- Supports a transformer's laminated core on its steel base and insulates the two from each other. The core is earthed by one strap at its top and may have no second metal path to the frame.
- Datum: the top of a steel bearer, at the middle of its length. The bearer is a tube lying front to back, 80 mm wide and 200 long. Its long edges are rounded at 7.5, so the flat is 65 wide.
- The core's underside crosses the bearer 6 above it. It is flat over 144 front to back; beyond that its sheets step upward.
- Frame legs stand 115 in front of the middle and 115 behind.
- Two pads share the core's 620 kg, so each carries 3.0 kN for the life of the unit.
- Yearly need: 1,200.

A second metal contact would close a loop with the earth strap, and current would circulate in it. So the 6 mm gap is filled with a plain plate of G10 glass-epoxy, which insulates and stays rigid under a standing load. The pressure is low: 3,040 / (65 x 144) = 0.32 MPa.

The plate is 80 wide, the full width of the bearer, though the flat is only 65. The extra 7.5 on each side lengthens the surface path from core to tube to 6 + 7.5 = 13.5.

At 195 long it runs 25 past the core's flat at each end, stops just short of the bearer's ends and stays 17 clear of the legs.

It is sawn from 6 mm strip and has no holes. Adhesive holds it until the core's weight does.

The part in CadQuery (millimetres):

```python
"""Yoke pad."""

import cadquery as cq

MID_Z = 542  # middle of the core window and of the coils
PACKETS = [(120, 72), (115, 77), (110, 81), (100, 88), (90, 93), (75, 99), (60, 105)]
CORE_W = PACKETS[0][0]
WINDOW_H = 656
WINDOW_BOTTOM = MID_Z - WINDOW_H / 2
TUBE_H = 80
TUBE_W = 40
BASE_H = 48
YOKE_PAD_L, YOKE_PAD_T = 195, WINDOW_BOTTOM - CORE_W - BASE_H - TUBE_W
length = TUBE_H
width = YOKE_PAD_L
thickness = YOKE_PAD_T

result = cq.Workplane("XY").box(length, width, thickness, centered=(True, True, False))
```
